Body of a three-jaw air gripper, 300 a year. Datum: robot face z = 0 and centre axis; arms at 0, 120 and 240°. Sizes in mm.

- Steel jaws, 32.2 wide, z 23 to 40.2, slide 20 out to radius 74. Three teeth a side, 1.355 thick, at z 27, 31, 35; 38.955 across.
- One jaw may bring 500 N, 121 above its teeth.
- Bottom plate meets it at z 5. M3 screws along/across each arm: 24/0, 36/±26, 69/0. 4 mm dowels at (34, 10), (-40, 0).
- Hub foot: 23.94 diameter, z 5 to 13.5, O-rings at z 6.65 and 12.05. Air from radius 16.8 at 44° reaches it at z 9.4.
- A 44 mm ring and 24 mm links turn above z 13.5. Jaw pins (radius 38, open) are pressed in from below.
- Cover: 34.7 wide, underside z 40.4.
- M6 bolts: radius 30, at 60, 180, 300°. M5 ports: radius 42, at 60, 300°.
- 4 mm round switches beside jaws 2 and 3.

The jaws need a hard, exact track in a light body, so I mill this from 6061 and hard anodise it. The grooves are cut 1.4 mm wide. A 25 µm coating closes them by 0.025 and leaves the teeth 0.02 mm of play.

A 49.5 mm well takes the ring, and a bay under each jaw takes its link. One bay wall slants at 45° to clear the link, and the bay's nose nests the link's eye over a 5 mm access hole while the jaw pin is pressed in.

The hub's seat is 24 mm. Its mouth slopes at 30° to lead the O-rings in, and the slanted air hole opens in a vee 1 mm deep, so its edge can't cut the ring that passes it.

Above z 26.4 the flanks lean in by 30°. A pocket 14.5 mm deep under each arm saves weight and still leaves 3.3 mm under the guide.

The model, in CadQuery:

```python
"""Housing."""

from math import cos, radians, sin, tan
import cadquery as cq

ARMS = (0, 120, 240)
FLANKS = (60, 180, 300)
PITCH = {2: 0.4, 2.5: 0.45, 3: 0.5, 4: 0.7, 5: 0.8, 6: 1}  # ISO 261, coarse
CLEARANCE = {2: 2.4, 2.5: 2.9, 3: 3.4, 6: 6.6}  # ISO 273, medium
PORT_M = 5
PLATE_M = 3
DRILL_POINT = 140
LEAD_IN = 0.3
EDGE = 0.4
TIP_R = 75
TOP_Z = 42
ARM_TOP_W = 47
ARM_FOOT_W = 65
FLANK_R = 65
FLANK_LEAN = 30
FLANK_CENTRE = (ARM_FOOT_W / 2 + FLANK_R) / sin(radians(60))
FLANK_SETBACK = (ARM_FOOT_W - ARM_TOP_W) / 2
MOUNT_R = 30  # three M6 bolts on a 60 mm circle
MOUNT_D = CLEARANCE[6]
PLATE_T = 5
FOOT_Z = PLATE_T  # plate and housing meet metal to metal
PLATE_SCREWS = ((24, 0), (36, 26), (36, -26), (69, 0))  # along and across each arm
PLATE_TAP = 6
DOWELS = ((34, 10), (-40, 0))
DOWEL_GRIP = 0.02
CHANNEL_W, CHANNEL_Z = 32.6, 22.8
GROOVE_W, GROOVE_SPAN = 1.4, 39  # square flanks
GROOVE_Z, GROOVE_PITCH = 31, 4
GROOVE_ZS = [GROOVE_Z + k * GROOVE_PITCH for k in (-1, 0, 1)]
LEDGE_W, LEDGE_Z = 35.2, 40.4
WELL_D = 49.5
WELL_Z = 13.5
BAY_Y, BAY_SLANT, NEST_R = 16, 45, 3.75  # room for a link; its nose nests the eye over the access hole
ACCESS_D = 5  # the jaw pin is pressed in and drawn out through it
POCKET_X, POCKET_L, POCKET_W, POCKET_DEPTH, POCKET_CORNER = 55, 18, 48, 14.5, 7  # saves weight
SENSOR_W, SENSOR_Y, SENSOR_Z, SENSOR_START = 3.2, 20.2, 39.2, 17.5
SENSOR_D, SENSOR_L = 4.2, 55
SENSOR_GROOVES = ((120, 1), (240, -1))  # arm, side
PORT_R, PORT_Z, PORT_RECESS_W = 42, 23, 10  # M5 hose ports
PORT_TAP = 7
OPEN_PORT, CLOSE_PORT = 300, 60
BREATHER_D, BREATHER_Z = 2.8, 32.6
JAW_R = 34.5  # inner face when open
WALL_T = 7  # the jaw's inner wall
MOUTH_ANGLE = 30
SEAT_D = 24
GALLERY_Z = 9.4
FEED_D, FEED_MOUTH, FEED_Z = 1.5, 3, 9.8  # closing air, through the housing into the gallery
RELIEF_DEPTH = 1  # the feed opens in a vee round the seat, behind the O-ring that passes it
RISER_ANGLE = 44
PIN_D = 4
PIN_DEPTH = 4.8
JAW_PIN_X = WALL_T / 2


def polar(r, angle):
    return r * cos(radians(angle)), r * sin(radians(angle))


def turned(point, angle):
    c, s = polar(1, angle)
    return point[0] * c - point[1] * s, point[0] * s + point[1] * c


def point_length(d):
    return d / 2 / tan(radians(DRILL_POINT / 2))


def tap_drill(size, depth, pitch=None):
    """Diameter and full depth of the drilled hole under a blind thread."""
    pitch = pitch or PITCH[size]
    return round(size - pitch, 2), depth + 1.6 * pitch


def ream_drill(d, depth):
    """Diameter and full depth of the drilled hole under a blind reamed one."""
    return round(d - 0.2, 2), depth + 0.6


JAW_PIN_R = JAW_R + JAW_PIN_X
MOUNTS = [polar(MOUNT_R, a) for a in FLANKS]
PORTS = [polar(PORT_R, a) for a in (OPEN_PORT, CLOSE_PORT)]
SCREW_SPOTS = [turned(p, a) for a in ARMS for p in PLATE_SCREWS]
JAW_PINS = [polar(JAW_PIN_R, a) for a in ARMS]
FEED_R = SEAT_D / 2 + FEED_Z - FOOT_Z  # from here a hole rises at 45 degrees to the hub's gallery


def around(tool, angles):
    """Copies of a tool, turned about the housing's axis."""
    return cq.Workplane("XY").newObject([tool.rotate((0, 0, 0), (0, 0, 1), a).val() for a in angles])


def from_above(tool, points, z):
    return cq.Workplane("XY").newObject([tool.translate((x, y, z)).val() for x, y in points])


def from_below(tool, points, z):
    return from_above(tool.rotate((0, 0, 0), (1, 0, 0), 180), points, z)


def drilled(*steps, mouth=0):
    """A hole along -z in steps of (diameter, depth), with a 90 degree mouth and the drill's point."""
    first = steps[0][0]
    rim, top = [(0, 0), (max(mouth, first) / 2, 0)], max(mouth - first, 0) / 2
    for d, depth in steps:
        rim += [(d / 2, top), (d / 2, depth)]
        top = depth
    rim.append((0, top + point_length(steps[-1][0])))
    section = [(r, -z) for r, z in dict.fromkeys(rim)]
    return cq.Workplane("XZ").polyline(section).close().revolve(360, (0, 0, 0), (0, 1, 0))


def tapped(size, depth):
    return drilled((size, depth), tap_drill(size, depth), mouth=size + EDGE)


def pin_seat(d, depth):
    return drilled((d - DOWEL_GRIP, depth), ream_drill(d, depth), mouth=d + 2 * LEAD_IN)


def flank_slope(setback, lean):
    """What a slope takes off the flank on +x: a cone between two arms, and a flat along each."""
    run = FLANK_SETBACK + 2
    top_r = FLANK_R + setback
    side = cq.Plane(origin=(FLANK_CENTRE, 0, 0), xDir=(*polar(1, 150), 0), normal=(*polar(1, 60), 0))
    wedge = [(top_r, TOP_Z), (top_r - run, TOP_Z), (top_r - run, TOP_Z - run / tan(radians(lean)))]
    cone = cq.Workplane(side).polyline(wedge).close().revolve(60, (0, 0, 0), (0, 1, 0))
    flat = cq.Workplane(side).polyline(wedge).close().extrude(TIP_R / 3)
    return cone.union(flat).union(flat.mirror("XZ"))


def sensor_groove():
    """The mouth of a C-slot, from its inner end, on the axis of its round channel."""
    r = SENSOR_W / 2
    return (
        cq.Workplane("XY")
        .moveTo(TIP_R / 2, 0)
        .slot2D(TIP_R + SENSOR_W, SENSOR_W)
        .extrude(TOP_Z - SENSOR_Z + 1)
        .moveTo(-r, 0)
        .threePointArc(polar(r, 135), (0, r))
        .lineTo(TIP_R, r)
        .lineTo(TIP_R, 0)
        .close()
        .revolve(180, (0, 0, 0), (-1, 0, 0))
    )


def link_bay():
    """The link's outer eye runs along the straight wall, and its bowed back clears the slanted one."""
    apex = JAW_PIN_R + NEST_R / tan(radians(BAY_SLANT / 2))
    knee = apex - (BAY_Y + NEST_R) / tan(radians(BAY_SLANT))
    return (
        cq.Workplane("XY", origin=(0, 0, WELL_Z))
        .polyline([(0, -NEST_R), (apex, -NEST_R), (knee, BAY_Y), (0, BAY_Y)])
        .close()
        .extrude(TOP_Z)
        .edges("|Z and (not <X)")
        .fillet(NEST_R)
    )


def hub_seat():
    """A bore whose mouth and relief both slope gently for the O-rings."""
    run = 1 / tan(radians(MOUTH_ANGLE))
    points = [
        (0, FOOT_Z), (SEAT_D, FOOT_Z), (SEAT_D, GALLERY_Z - RELIEF_DEPTH * run), (SEAT_D + 2 * RELIEF_DEPTH, GALLERY_Z),
        (SEAT_D, GALLERY_Z + RELIEF_DEPTH * run), (SEAT_D, WELL_Z - LEAD_IN * run), (SEAT_D + 2 * LEAD_IN, WELL_Z),
        (0, WELL_Z)]
    section = [(d / 2, z) for d, z in points]
    return cq.Workplane("XZ").polyline(section).close().revolve(360, (0, 0, 0), (0, 1, 0))


housing = (
    cq.Workplane("XY", origin=(0, 0, FOOT_Z))
    .polyline([turned((TIP_R, j * ARM_TOP_W / 2), a) for a in ARMS for j in (-1, 1)])
    .close()
    .extrude(TOP_Z - FOOT_Z)
)
flank = cq.Workplane("XY").moveTo(FLANK_CENTRE, 0).circle(FLANK_R).extrude(TOP_Z + 1)
housing = housing.cut(around(flank, FLANKS))
for setback, lean in ((FLANK_SETBACK, FLANK_LEAN), (FLANK_SETBACK + LEAD_IN, 2 * FLANK_LEAN)):
    housing = housing.cut(around(flank_slope(setback, lean), FLANKS))

# Guide channels, the cover's ledges and the guide grooves
cuts = [(CHANNEL_W, CHANNEL_Z, TOP_Z), (LEDGE_W, LEDGE_Z, TOP_Z)]
for width, z, height in cuts + [(GROOVE_SPAN, z - GROOVE_W / 2, GROOVE_W) for z in GROOVE_ZS]:
    channel = cq.Workplane("XY", origin=(0, 0, z)).box(TIP_R + 1, width, height, centered=(False, True, False))
    housing = housing.cut(around(channel, ARMS))

# Well for the ring, bays for the links, seat for the hub
housing = housing.cut(cq.Workplane("XY", origin=(0, 0, WELL_Z)).circle(WELL_D / 2).extrude(TOP_Z))
housing = housing.cut(around(link_bay(), ARMS))
housing = housing.cut(hub_seat())
housing = housing.cut(from_below(drilled((ACCESS_D, WELL_Z), mouth=ACCESS_D + EDGE), JAW_PINS, FOOT_Z))
pocket = (
    cq.Workplane("XY", origin=(POCKET_X, 0, FOOT_Z))
    .rect(POCKET_L, POCKET_W)
    .extrude(POCKET_DEPTH)
    .edges("|Z")
    .fillet(POCKET_CORNER)
)
housing = housing.cut(around(pocket, ARMS))

for arm, side in SENSOR_GROOVES:
    groove = sensor_groove().translate((SENSOR_START, side * SENSOR_Y, SENSOR_Z))
    bore = (
        drilled((SENSOR_D, SENSOR_L))
        .rotate((0, 0, 0), (0, 1, 0), 90)
        .translate((TIP_R, side * SENSOR_Y, SENSOR_Z))
    )
    housing = housing.cut(around(groove, [arm])).cut(around(bore, [arm]))

# Hose ports in their recesses, each with a breather for the well above it
recess = (
    cq.Workplane("XY", origin=(PORT_R + PORT_RECESS_W, 0, PORT_Z))
    .slot2D(3 * PORT_RECESS_W, PORT_RECESS_W)
    .extrude(TOP_Z)
)
breather = (
    drilled((BREATHER_D, PORT_R - WELL_D / 2), mouth=BREATHER_D + 3 * EDGE)
    .rotate((0, 0, 0), (0, 1, 0), 90)
    .translate((PORT_R - PORT_RECESS_W / 2 + EDGE, 0, BREATHER_Z))
)
port = drilled((PORT_M, PORT_TAP), (PORT_M - PITCH[PORT_M], PORT_Z), mouth=PORT_M + EDGE)
housing = housing.cut(around(recess, (OPEN_PORT, CLOSE_PORT)))
housing = housing.cut(around(breather, (OPEN_PORT, CLOSE_PORT)))
housing = housing.cut(from_above(port, PORTS, PORT_Z))

feed_mouth = cq.Workplane(obj=cq.Solid.makeCone(FEED_MOUTH / 2, 0, FEED_MOUTH / 2)).translate((FEED_R, 0, FOOT_Z))
feed = (
    drilled((FEED_D, WELL_Z - FOOT_Z))
    .rotate((0, 0, 0), (0, 1, 0), 135)
    .translate((FEED_R, 0, FOOT_Z))
)
housing = housing.cut(around(feed_mouth, [RISER_ANGLE])).cut(around(feed, [RISER_ANGLE]))

housing = housing.cut(from_above(drilled((MOUNT_D, TOP_Z), mouth=MOUNT_D + EDGE), MOUNTS, TOP_Z))
housing = housing.cut(from_below(tapped(PLATE_M, PLATE_TAP), SCREW_SPOTS, FOOT_Z))
housing = housing.cut(from_below(pin_seat(PIN_D, PIN_DEPTH), DOWELS, FOOT_Z))

result = housing
```
